Four of these in each aircraft join two 12 mm wing spars to whatever hangs below, a boom or the cabin pod; that makes 48 a year. Measured from the seating face underneath, both spars' axes are 12 mm up and 55 mm apart. M4 screws come from below, 87 mm apart, each 16 mm outside the nearer spar. Either screw may pull with 200 N, and a spar may bear with 370 N. Between the spars up to four 4.5 mm cables and two 2 mm leads must pass along the wing. The wing holds each end of the part in a pocket 9 mm long and 10.4 mm wide, whose roof is 11.2 mm above the seating face, and its skin leaves about 22 mm of height over the spars. The spars are bonded in.

Threads, two parallel bores and a flat seat in one small block point to milled 6061-T6. Outline, cable window and both bores come from one set-up, so the bores stay parallel and the spars slide through.

The block is 10 mm wide and 99 mm long. Its ends are 11 mm high to suit the pockets, and give the M4 screws 11 mm of thread. Over the spars it rises to 20 mm, which leaves about 2 mm of metal above each bore. A spar's 370 N on 12 × 9 mm, between the bore's chamfers, is only 3.4 MPa, so the width comes from the screws and the bond.

The bores are 12.1 mm, chamfered 0.5 mm on both faces so that a spar starts easily. A 2 mm hole from the seat to each bore brings in glue once the spars are in place. The window is 36 × 12 mm and leaves about 3.4 mm of wall beside each bore.

The part in FreeCAD (millimetres):

```python
"""Spar fitting. Ties both spars to a boom's tube or to the pod."""

import FreeCAD as App
import Part
from FreeCAD import Vector

GLUE_PORT = 2                                   # from the seat up to each spar's bore, for the glue
BOOM_Z = 310
SPAR_D = 12
SPAR_Z = 332
FRONT_SPAR_X = -120
MAIN_SPAR_X = -175
FITTING_W = 10
FITTING_END = 11
FITTING_WALL = 2
FITTING_SCREWS = (-104, -191)
DUCT_X, DUCT = (FRONT_SPAR_X + MAIN_SPAR_X) / 2, (34, 11)       # cable way between the spars
TUBE = 20
TUBE_TOP = BOOM_Z + TUBE / 2


def rod(d, start, end):
    """A cylinder from point to point."""
    way = Vector(*end) - Vector(*start)
    return Part.makeCylinder(d / 2, way.Length, Vector(*start), way)


def upright_edges(shape):
    """The straight edges along z."""
    return [e for e in shape.Edges if len(e.Vertexes) == 2 and e.BoundBox.ZLength > 1]


FITTING_X = (FITTING_SCREWS[1] - 6, FITTING_SCREWS[0] + 6)
FITTING_BORES = [(x, SPAR_Z - TUBE_TOP) for x in (FRONT_SPAR_X, MAIN_SPAR_X)]
FITTING_BORE, FITTING_CHAMFER, FITTING_WINDOW = SPAR_D + 0.1, 0.5, (DUCT[0] + 2, DUCT[1] + 1, 4)


def fitting_outline():
    """Lying flat: y is up in the wing."""
    top = SPAR_Z - TUBE_TOP + SPAR_D / 2 + FITTING_WALL
    points = [(FITTING_X[0], 0), (FITTING_X[1], 0), (FITTING_X[1], FITTING_END), (FRONT_SPAR_X + 12, FITTING_END), (FRONT_SPAR_X + 4.5, top),
              (MAIN_SPAR_X - 4.5, top), (MAIN_SPAR_X - 12, FITTING_END), (FITTING_X[0], FITTING_END)]
    points.append(points[0])
    return Part.Face(Part.makePolygon([Vector(x, y, -FITTING_W / 2) for x, y in points]))


fitting = fitting_outline().extrude(Vector(0, 0, FITTING_W))
fitting = fitting.makeFillet(3.5, [e for e in upright_edges(fitting) if e.CenterOfMass.y > 1])

bores = [rod(FITTING_BORE, (x, y, -FITTING_W), (x, y, FITTING_W)) for x, y in FITTING_BORES]
width, height, radius = FITTING_WINDOW
window = Part.makeBox(width, height, 2 * FITTING_W,
                      Vector(DUCT_X - width / 2, SPAR_Z - TUBE_TOP - 0.5 - height / 2, -FITTING_W))
window = window.makeFillet(radius, upright_edges(window))
fitting = fitting.cut(bores + [window])

fitting = fitting.makeChamfer(FITTING_CHAMFER, [e for e in fitting.Edges
                                                if isinstance(e.Curve, Part.Circle) and abs(e.Curve.Radius - FITTING_BORE / 2) < 0.01])
fitting = fitting.cut([rod(4, (x, 0, 0), (x, FITTING_END + 3, 0)) for x in FITTING_SCREWS])
fitting = fitting.cut([rod(GLUE_PORT, (x, 0, 0), (x, y, 0)) for x, y in FITTING_BORES])

result = fitting
Part.show(result)
```
